Wanted: the bed that holds one sheet of film flat in a film holder, 40,000 a year. Take x from the film's stop at the loading end and heights from the surface the bed is glued to; the glue is 0.05 mm thick.

The film is 81.0 to 81.8 mm wide, 107 mm long and 0.2 mm thick. It slides in by feel from the stop end, and its lower face must end up at height 0.35. At least 79 mm of its width must stay open to the lens. The side walls are 84.4 mm apart at first, close to 82 mm between x = 14 and 16, then stand 83.6 mm apart up to x = 104.8. There the far bar begins, with a groove for bed and film that reaches x = 108 and height 0.85. A dark slide passes at height 2.7. At the stop, a 12 mm round recess centred on x = 0 lets a fingernail under the film, and the bed mustn't block it. No stray reflections.

With 0.05 mm of glue below it, the bed can be 0.3 mm thick. Soft DC01 steel at that gauge takes a tight 180 degree hem without cracking, and a progressive die notches, bends and shears it in one pass. It is painted matt black, with the back left bare for glue.

The long edges fold over into channels 0.35 mm high and 82.2 mm wide, so the widest film has 0.4 mm of play. The lips stand 79.2 mm apart. An 81.0 mm sheet pushed to one side keeps 0.3 mm under the other lip.

The hems measure 82.8 mm outside, so they can only start past the 82 mm guides. They run from x = 16.2 to 104.6, while the flat bed, 81.4 mm wide, goes on at both ends. Each lip begins with a 1 mm wide ear turned up 25 degrees, which opens the channel to nearly 1.4 mm for a sheet fed in the dark. A half-round notch of 6 mm radius keeps the fingernail recess open.

The model, in FreeCAD:

```python
"""Film sheath.

x = 0 is the bed's end, 0.2 mm past the film's stop; z = 0 is its back, 0.05 mm above the surface it is glued to.
WINDOW_X1, NOTCH_X and ENTRY_X count from the holder's end, 13 mm before the stop.
"""

import math

import FreeCAD as App
import Part
from FreeCAD import Vector

WINDOW_X1 = 117.8
PLAY = 0.2
EXPOSED_W = 79.2
FILM_ROOM = 108  # from the film's stop to the end of the far bar's groove
NOTCH_X = 13
ENTRY_X = 29
GUIDE_W = 82
SHEATH_T = 0.3
CHANNEL_H = 0.35
CHANNEL_W = 82.2
SHEATH_X, SHEATH_L, SHEATH_W = NOTCH_X + PLAY, FILM_ROOM - 2 * PLAY, GUIDE_W - 3 * PLAY
HEM_X0, HEM_X1 = ENTRY_X + PLAY - SHEATH_X, WINDOW_X1 - PLAY - SHEATH_X
HEM_Y = (CHANNEL_W - CHANNEL_H) / 2
HEM_R, HEM_L = CHANNEL_H / 2, HEM_Y - EXPOSED_W / 2  # inside radius, length of the lip
EAR_ROOT, EAR_ANGLE, EAR_R, EAR_TIP = 0.6, 25, 0.6, 2.2
EAR_W = 1  # each lip starts turned up, to gather the film
RECESS_D = 12

sheet = (
    Part.makeBox(SHEATH_L, SHEATH_W, SHEATH_T, Vector(0, -SHEATH_W / 2, 0))
    .fuse(Part.makeBox(HEM_X1 - HEM_X0, 2 * HEM_Y, SHEATH_T, Vector(HEM_X0, -HEM_Y, 0)))
    .cut(Part.makeCylinder(RECESS_D / 2, SHEATH_T))
)

hem_mid = SHEATH_T + HEM_R
p1 = Vector(HEM_X0, HEM_Y, 0)
p2 = Vector(HEM_X0, HEM_Y, 2 * hem_mid)
p3 = Vector(HEM_X0, HEM_Y - HEM_L, 2 * hem_mid)
p4 = Vector(HEM_X0, HEM_Y - HEM_L, SHEATH_T + CHANNEL_H)
p5 = Vector(HEM_X0, HEM_Y, SHEATH_T + CHANNEL_H)
p6 = Vector(HEM_X0, HEM_Y, SHEATH_T)
hem_wire = Part.Wire([
    Part.Arc(p1, Vector(HEM_X0, HEM_Y + HEM_R + SHEATH_T, hem_mid), p2).toShape(),
    Part.LineSegment(p2, p3).toShape(),
    Part.LineSegment(p3, p4).toShape(),
    Part.LineSegment(p4, p5).toShape(),
    Part.Arc(p5, Vector(HEM_X0, HEM_Y + HEM_R, hem_mid), p6).toShape(),
    Part.LineSegment(p6, p1).toShape(),
])
hem = Part.Face(hem_wire).extrude(Vector(HEM_X1 - HEM_X0, 0, 0))

turn = math.radians(EAR_ANGLE)
outer_r = EAR_R + SHEATH_T
bend_centre = Vector(HEM_X0 - EAR_ROOT, EXPOSED_W / 2, SHEATH_T + CHANNEL_H + outer_r)


def on_bend(radius, angle):
    """Point of the ear's bend, at an angle from its root."""
    return bend_centre + Vector(-radius * math.sin(angle), 0, -radius * math.cos(angle))


root = Vector(EAR_ROOT, 0, 0)
tip = Vector(-EAR_TIP * math.cos(turn), 0, EAR_TIP * math.sin(turn))
q1 = on_bend(outer_r, 0) + root
q2 = on_bend(outer_r, 0)
q3 = on_bend(outer_r, turn)
q4 = q3 + tip
q6 = on_bend(EAR_R, turn)
q5 = q6 + tip
q7 = on_bend(EAR_R, 0)
q8 = q7 + root
ear_wire = Part.Wire([
    Part.LineSegment(q1, q2).toShape(),
    Part.Arc(q2, on_bend(outer_r, turn / 2), q3).toShape(),
    Part.LineSegment(q3, q4).toShape(),
    Part.LineSegment(q4, q5).toShape(),
    Part.LineSegment(q5, q6).toShape(),
    Part.Arc(q6, on_bend(EAR_R, turn / 2), q7).toShape(),
    Part.LineSegment(q7, q8).toShape(),
    Part.LineSegment(q8, q1).toShape(),
])
ear = Part.Face(ear_wire).extrude(Vector(0, EAR_W, 0))

lip = hem.fuse(ear)
sheath = sheet.fuse(lip).fuse(lip.mirror(Vector(0, 0, 0), Vector(0, 1, 0))).removeSplitter()

result = sheath
Part.show(result)
```
